Design the shaft that carries and turns one drive wheel of a 364 kg robotic mower. All positions are outward from the machine's middle. A reducer's splined bore (JIS D 2001, 28 × 26 × 1) spans 194.5 to 241.5 mm. Two 30206 taper bearings have their cones at 261.75 to 277.75 and 351.25 to 367.25, wide ends away from each other; an M30 × 1.5 nut inboard of the first one sets them. A seal for a 40 mm land lies at 372 to 379. The wheel hub, with a 35 × 33 × 1 splined bore, fills 385 to 430 and is held by an M12 bolt and a washer. The torque is 178 N m continuous and 400 N m peak, both ways, and the wheel presses with up to 1,800 N at 420. Make 600 a year.

Torque runs the whole length, so the thinnest section decides the steel. That is the 24.8 mm run-out behind the inner spline: 16 × 400,000 / (π × 24.8³) = 134 MPa in shear. Heat-treated 42CrMo4 takes this in a smooth section. But a sharp corner where this run-out meets the bearing seat would about double the stress, to some 270 MPa; in reversed torsion the steel endures only about 230 MPa. So that corner has a radius of 2 mm, which brings the stress down to about 1.45 × 134 = 194 MPa. The radius begins at 241 mm, just inside the reducer's bore, but where the bore ends the shaft is still only 24.9 mm thick, and the bore's teeth leave 26 mm.

The corner at the seal land has 0.8 mm, which clears the outer cone's 1 mm corner. The other three shoulders have 0.4 mm: the steps to 28 mm are only 1 mm high, and half of that is chamfer; at the hub, 0.8 mm would reach a diameter of 33.4 mm, and the hub's teeth leave 33 mm. These sections are thicker, so 0.4 mm is enough: torsion comes to about 1.6 × 93 = 149 MPa at 28 mm, and 2.2 × 63 = 139 MPa at 31.8 mm. The splines' ends stay square, since the hob cuts them into teeth, which carry little of the torsion.

The shaft is turned from bar, 228 mm long, and a spline 30 mm long is hobbed on each end. Both run-outs, 24.8 and 31.8 mm, lie just below the spline roots, so the hob leaves freely.

Nothing inboard of either bearing seat is larger than the seat, so both cones go on from the inner end. The outer cone is pressed on 30.02 mm against the 40 mm seal land. The inner seat is 30.01 mm, easier, because the nut must push that cone to set the bearings; it is 36 mm long and has room for the nut. Between them the shaft drops to 28 mm.

The outer end stops 2 mm short of the hub's face, so the washer clamps the hub against the land. The M12 hole is 26 mm deep.

CAD program (CadQuery, mm):

```python
"""Wheel shaft, along z: its inner end, at z = 0, lies 200 mm from the machine's middle, and z points outward."""

import math
import cadquery as cq

BEARING_BACKS = (279, 350)
SHAFT_X, HUB_X, HUB_END_X = 200, 385, 430
SPLINE_MODULE, SPLINE_ANGLE, SPLINE_SHIFT, SPLINE_PLAY = 1, 20, 0.8, 0.04
INNER_SPLINE, HUB_SPLINE = (28, 26), (35, 33)  # involute splines JIS D 2001, flank fit: size and teeth
SPLINE_L, SPLINE_RUN_OUT = 30, 13
TAPER_BORE = 30
TAPER_T = 17.25
SEAL_LAND = 40
CONE_SEAT = TAPER_BORE + 0.02
SET_CONE_SEAT = TAPER_BORE + 0.01
RUN_OUT_R, LAND_R, STEP_R = 2, 0.8, 0.4  # radii in the inner corners: behind the inner spline, under the outer cone's corner, and at the other shoulders


def turned(outside, inside, edge=0.5):
    """A turned piece from (diameter, length) steps that rise from z = 0; outer corners are chamfered."""
    def wall(steps):
        z, points = 0, []
        for d, length in steps:
            points += [(d / 2, z), (d / 2, z := round(z + length, 3))]
        return points
    ring, points = [cq.Vector(*p) for p in wall(outside) + wall(inside)[::-1]], []
    for a, b, c in zip([ring[-1], *ring], ring, [*ring[1:], ring[0]]):
        if (b - a).cross(c - b).z > 0 and b.x > 0:
            points += [b + (a - b).normalized() * edge, b + (c - b).normalized() * edge]
        else:
            points.append(b)
    return cq.Workplane("XZ").polyline([(p.x, p.y) for p in points]).close().revolve(360, (0, 0, 0), (0, 1, 0))


def tooth_outline(teeth, module, angle, thickness, root_r, tip_r):
    """Involute teeth of this thickness on the pitch circle, the first centred on x."""
    pitch_r, involute = module * teeth / 2, lambda a: math.tan(a) - a
    base_r = pitch_r * math.cos(math.radians(angle))
    half = lambda r: thickness / 2 / pitch_r + involute(math.radians(angle)) - involute(math.acos(min(base_r / r, 1)))
    point = lambda r, a: (r * math.cos(a), r * math.sin(a))
    radii, step = [root_r + (tip_r - root_r) * k / 5 for k in range(6)], 2 * math.pi / teeth
    outline = cq.Workplane("XY").moveTo(*point(root_r, -half(root_r)))
    for a in (k * step for k in range(teeth)):
        outline = (
            outline
            .spline([point(r, a - half(r)) for r in radii[1:]], includeCurrent=True)
            .threePointArc(point(tip_r, a), point(tip_r, a + half(tip_r)))
            .spline([point(r, a + half(r)) for r in radii[-2::-1]], includeCurrent=True)
            .threePointArc(point(root_r, a + step / 2), point(root_r, a + step - half(root_r)))
        )
    return outline.close()


def spline_outline(size, teeth):
    """An involute spline."""
    m, shift = SPLINE_MODULE, SPLINE_SHIFT
    thickness = m * (math.pi / 2 + 2 * shift * math.tan(math.radians(SPLINE_ANGLE)))
    return tooth_outline(teeth, m, SPLINE_ANGLE, thickness - SPLINE_PLAY, m * (teeth / 2 + shift - 1.25), size / 2 - 0.1 * m)  # the hob cuts the roots deeper than the standard's


def make_wheel_shaft():
    (first, second), length, tip = BEARING_BACKS, HUB_END_X - 2 - SHAFT_X, 0.2 * SPLINE_MODULE
    inner = [(INNER_SPLINE[0] - tip, SPLINE_L), (24.8, SPLINE_RUN_OUT), (SET_CONE_SEAT, first - SHAFT_X - SPLINE_L - SPLINE_RUN_OUT)]
    outer = [(CONE_SEAT, TAPER_T), (SEAL_LAND, HUB_X - second - TAPER_T), (31.8, SPLINE_RUN_OUT), (HUB_SPLINE[0] - tip, SPLINE_L)]
    shoulders = [(SPLINE_L + SPLINE_RUN_OUT, RUN_OUT_R), (second + TAPER_T - SHAFT_X, LAND_R), *[(x - SHAFT_X, STEP_R) for x in (first, second, HUB_X)]]
    shaft = turned([*inner, (28, second - first), *outer], [(0, length - 26), (12, 26)])
    for z, radius in shoulders:  # the smallest circle at each shoulder is its inner corner
        corners = shaft.edges("%CIRCLE").filter(lambda e: abs(e.startPoint().z - z) < 0.01)
        shaft = corners.sort(lambda e: e.radius())[0].fillet(radius)
    for spline, z in ((INNER_SPLINE, 0), (HUB_SPLINE, length - SPLINE_L)):
        teeth = spline_outline(*spline).extrude(SPLINE_L)
        gaps = cq.Workplane("XY").circle(SEAL_LAND).extrude(SPLINE_L).cut(teeth)
        shaft = shaft.cut(gaps.translate((0, 0, z)))
    return shaft


result = make_wheel_shaft()
```
